Inside a moulded test socket, this spring contact joins one chip lead to its pad on the circuit board, at 0.5 mm pitch. Measured outward from the socket's middle and up from the board, the pad runs from 9.9 to 11.65 mm; the lead's foot is pressed down between 10.8 and 11.0, its underside held at height 6.75, give or take 0.1; the body has a slot 0.24 mm wide, open outward, round a ledge that ends at 13.65 between heights 3.35 and 5.9, with a pocket 0.6 high from 3.85 up and in to 11.9, and below the ledge a wall groove whose floor is at 10. It goes in from outside past ribs that end at 14.2, presses with 0.15 to 0.5 N, carries 0.5 A through at most 40 milliohms, and is needed 1.44 million times a year.

Nose and tail heights matter most, so the whole profile is blanked flat from 0.2 mm strip, with no bends to add error. Mill-hardened beryllium copper gives the yield strength, 930 MPa; gold over nickel suits the light force.

The nose stands free at 7.0 mm, so a lead at 6.75 sinks it 0.25. Its arm and upright leg are both 0.25 mm wide and bend together, for about 0.32 N. Stress in the leg is 0.32 x 3.125 / (0.2 x 0.25² / 6) = 480 MPa, before the local rise at the bends.

A tang fills the pocket's height and grips with barbs of 0.06 and 0.04 mm. Below it, a shoulder stops on the ledge at 13.65 mm. The stub in line with the tang reaches 14.25 mm, just past the ribs, so the press tool pushes there and not on the spring. The lower arm runs back to a leg in the wall groove and a tail from 10.15 to 11.2 mm, inside the pad.

The part in CadQuery (millimetres):

```python
"""Contact. Blanked flat, origin at the heel: tail, leg, lower arm, shoulder, barbed tang, and a spring with a nose."""

import cadquery as cq

COMB_AT = 14.2
DECK_Z = 6.6
LEDGE_AT = 13.65
CONTACT_T = 0.2
HEEL_AT, TOE_AT, TAIL_H = 10.15, 11.2, 0.25  # on the LQFP144 land pattern, spans 19.8 to 23.3
LEG_W, ARM_Z, BEND_AT, BEND_R = 0.3, 2.1, 14.1, 0.9
SPRING_W, SPRING_R, SPRING_Z = 0.25, 0.8, DECK_Z  # the whole spring lies between ribs
NOSE_AT = 10.85
NOSE_W = 0.3
NOSE_Z = 7
TANG_AT, TANG_Z, TANG_H, TANG_TIP = 12, 3.85, 0.6, 0.15
BARBS, BARB_L = [(13.2, 0.06), (12.6, 0.04)], 0.2  # each barb's distance and its bite into the plastic
STUB_AT = COMB_AT + 0.05  # the carrier's stub, in line with the tang, takes the press clear of the ribs
DIE_R = 0.1
TANG_TOP = TANG_Z + TANG_H
TOE_TO_STUB = [
    (TOE_AT, 0, DIE_R), (TOE_AT, TAIL_H, DIE_R), (HEEL_AT + LEG_W, TAIL_H, DIE_R), (HEEL_AT + LEG_W, ARM_Z, DIE_R),
    (BEND_AT, ARM_Z, BEND_R), (BEND_AT, TANG_Z, DIE_R), (STUB_AT, TANG_Z, 0)]
STUB_TO_NOSE = [
    (STUB_AT, TANG_TOP, 0), (BEND_AT, TANG_TOP, DIE_R), (BEND_AT, SPRING_Z, SPRING_R),
    (NOSE_AT + NOSE_W, SPRING_Z, SPRING_W),
    (NOSE_AT + NOSE_W / 2, NOSE_Z, NOSE_W / 2), (NOSE_AT - NOSE_W / 2, NOSE_Z, NOSE_W / 2)]
NOSE_TO_HEEL = [
    (NOSE_AT - NOSE_W / 2, SPRING_Z - SPRING_W, DIE_R),
    (BEND_AT - SPRING_W, SPRING_Z - SPRING_W, SPRING_R - SPRING_W), (BEND_AT - SPRING_W, TANG_TOP, SPRING_W),
    *[(at - ramp, TANG_TOP + rise, 0) for at, bite in BARBS for ramp, rise in ((0, 0), (0, bite), (BARB_L, 0))],
    (TANG_AT, TANG_TOP, TANG_TIP), (TANG_AT, TANG_Z, TANG_TIP), (LEDGE_AT, TANG_Z, 0),
    (LEDGE_AT, ARM_Z + LEG_W, BEND_R - LEG_W), (HEEL_AT, ARM_Z + LEG_W, LEG_W), (HEEL_AT, 0, TAIL_H)]

corners = TOE_TO_STUB + STUB_TO_NOSE + NOSE_TO_HEEL
points = [(x, y) for x, y, _ in corners]
profile = cq.Sketch().polygon(points + points[:1])
for x, y, radius in corners:
    if radius:
        profile = profile.reset().vertices(cq.selectors.NearestToPointSelector((x, y, 0))).fillet(radius)
profile.reset()

contact = cq.Workplane("XY", origin=(-HEEL_AT, 0, -CONTACT_T / 2)).placeSketch(profile).extrude(CONTACT_T)

result = contact
```
